A servo turns a small camera through this link, one per drone and 100,000 a year. The two shafts are parallel and 23 mm apart, and each has a 1 mm hole 5 mm from its axis; the link must keep the two turning alike through 90°, while the holes stand between 3.5 and 5 mm above the shafts. Sideways from the craft's centreline, the camera's wall lies from 9.6 to 10.7 mm, the servo's horn from 9.5 to 10.7 mm, the servo's case from 7.5 mm inward with its top 4.1 mm above the shaft, and a fixed rib at 12.9 mm. Normal force is 0.7 N, and 5.7 N if the servo stalls. A spring on the camera always pushes the link one way, and so takes up the play in the holes. The link must not work its way out of either hole.

A bent wire does this job with no pins or clips. I use 0.8 mm stainless steel: it turns freely in the 1 mm holes, and over 23 mm a straight one buckles only near 70 N, far above the 5.7 N stall force. But the run lies 2.1 mm to the side of the walls that it acts on, so a stall also bends it, with 5.7 × 2.1 = 12 N mm, or about 240 MPa. Soft stainless steel yields near 210 MPa, so the wire must be hard drawn, which stands over 600 MPa.

The straight run is 23 mm between the hole centres, equal to the shaft spacing, so the two cranks form a parallelogram and turn alike. It lies 12.2 mm from the centreline, 0.3 mm inside the rib, which keeps the plain hook in the camera's wall.

At the servo the wire passes through the horn and turns down in a Z bend, with a tail of 2.4 mm. The tail stands 0.2 mm from the servo's case. Even when the hole is at its highest, 5 mm up, the tail's end is at 2.6 mm, below the case's top at 4.1 mm. So the case always stops the link from sliding inward. All bends have a 1.3 mm radius.

The model, in FreeCAD:

```python
"""Tilt link. x runs from the craft's centreline and is negative on the link's side; y runs from the camera's hole to the servo's, and z up from the holes."""

import math

import FreeCAD as App
import Part
from FreeCAD import Vector

LINK_LENGTH = 23
LINK_X = -12.2
LINK_D = 0.8
LINK_BEND = 1.3
LINK_TAIL = 2.4  # it points down, and so lies beside the servo's case over the whole tilt
HORN_X, HORN_T = -10.7, 1.2
LINK_PATH = [Vector(-8.7, 0, 0), Vector(LINK_X, 0, 0), Vector(LINK_X, LINK_LENGTH, 0), *[Vector(HORN_X + HORN_T + LINK_BEND + 0.1, LINK_LENGTH, z) for z in (0, -LINK_TAIL)]]

edges = []
start = LINK_PATH[0]
for before, corner, after in zip(LINK_PATH, LINK_PATH[1:], LINK_PATH[2:]):
    # each corner is square, so the bend starts and ends its radius away
    back = (before - corner).normalize() * LINK_BEND
    ahead = (after - corner).normalize() * LINK_BEND
    middle = corner + (back + ahead) * (1 - math.sqrt(0.5))
    edges.append(Part.LineSegment(start, corner + back).toShape())
    edges.append(Part.Arc(corner + back, middle, corner + ahead).toShape())
    start = corner + ahead
edges.append(Part.LineSegment(start, LINK_PATH[-1]).toShape())
path = Part.Wire(edges)

profile = Part.Wire(Part.makeCircle(LINK_D / 2, LINK_PATH[0], Vector(1, 0, 0)))
link = path.makePipeShell([profile], True, False)

result = link
Part.show(result)
```
